A ring-shaped magnet carriage slides along a ground stainless tube, 16.6 mm across, at up to 400 mm/s. Its steel discs have a 17.6 mm bore and must never touch the tube. One bearing at each end of the stack keeps them off. Your job is that bearing, 10,000 a year.

It sits in a 25.1 mm bore with its inner face on the last disc, and has 8.5 mm of length. Its outer face must hold a rubber scraper 22.3 mm across and 2.5 mm thick, with a 0.8 mm bevel on its inner corner; the scraper needs a light press fit.

If the magnets pull off centre, each bearing takes about 30 N sideways. There is grease in the space inside the discs, and nobody will add more during the product's life. Friction matters, since the cylinder must start at low pressure. The surroundings are dry, with light dust.

The ring slides on ground steel with little grease, so I mould it in acetal. The bore is 16.8 mm, which leaves 0.1 mm a side on the tube while the discs have 0.5 mm.

Behind the scraper's recess 6 mm of length remains, or 5.4 mm of running face between the chamfers. At 30 N the pressure is 30 / (16.6 × 5.4) = 0.33 MPa, light in itself. At 0.4 m/s, though, it makes 0.33 × 0.4 = 0.13 MPa·m/s, and plain acetal stands only about 0.1 in continuous dry running, so the ring depends on its grease. Three lengthwise grooves bring grease from the discs' side along the running face.

The recess is 22 mm wide and 2.5 mm deep, so it squeezes the scraper by 0.3 mm. Its 0.8 mm corner radius clears the scraper's bevel.

The outside starts at 25 mm and has 0.5 degrees of draft. One lengthwise flat, 0.6 mm deep, takes the gate. A scar up to 0.5 mm high stays clear of the housing there and cannot push the ring off centre. The wall between flat and recess is 0.8 mm.

CAD program (OpenSCAD, mm):

```openscad
// Outer wear ring. z = 0 lies on the last disc; the recess at the other end takes the scraper. A flat keeps the gate's scar off the housing.
// Grooves carry grease along the running face, from the space inside the discs.

$fn = 96;

EDGE = 0.3;
DRAFT = 0.5;
TUBE_D = 16.6;
OUTER_D = 25;
WEAR_PLAY = 0.2;
RECESS_R = 0.8;
GATE_FLAT = 0.6;  // the flat is deeper than a gate's scar is high
OUTER_WEAR_L = 8.5;
GREASE_GROOVES = 3;
GREASE_GROOVE_W = 1.5;
RECESS_D = 22;
SCRAPER_L = 2.5;

eps = 0.01;

slope = tan(DRAFT);
bore = (TUBE_D + WEAR_PLAY) / 2;
floor_z = OUTER_WEAR_L - SCRAPER_L;
rim = OUTER_D / 2 - slope * OUTER_WEAR_L;

// Half the section of the ring, from (radius, z) corners.
module half_section() {
    // rounds the recess's inner corner only
    offset(r = -RECESS_R) offset(delta = RECESS_R)
        polygon([
            [bore + EDGE, 0],
            [OUTER_D / 2, 0],
            [rim, OUTER_WEAR_L - EDGE],
            [rim - EDGE, OUTER_WEAR_L],
            [RECESS_D / 2 + slope * SCRAPER_L, OUTER_WEAR_L],
            [RECESS_D / 2, floor_z],
            [bore + EDGE, floor_z],
            [bore, floor_z - EDGE],
            [bore, EDGE],
        ]);
}

module grease_groove() {
    translate([bore, 0, -eps])
        cylinder(
            h = floor_z + 2 * eps,
            r1 = GREASE_GROOVE_W / 2 - slope * eps,
            r2 = GREASE_GROOVE_W / 2 + slope * (floor_z + eps)
        );
}

module gate_flat() {
    translate([OUTER_D / 2 - GATE_FLAT, 0, 0])
        rotate([0, -DRAFT, 0])
            translate([0, -OUTER_D / 2, -1])
                cube([2, OUTER_D, OUTER_WEAR_L + 2]);
}

difference() {
    rotate_extrude() half_section();
    for (i = [0 : GREASE_GROOVES - 1])
        rotate([0, 0, i * 360 / GREASE_GROOVES]) grease_groove();
    gate_flat();
}
```
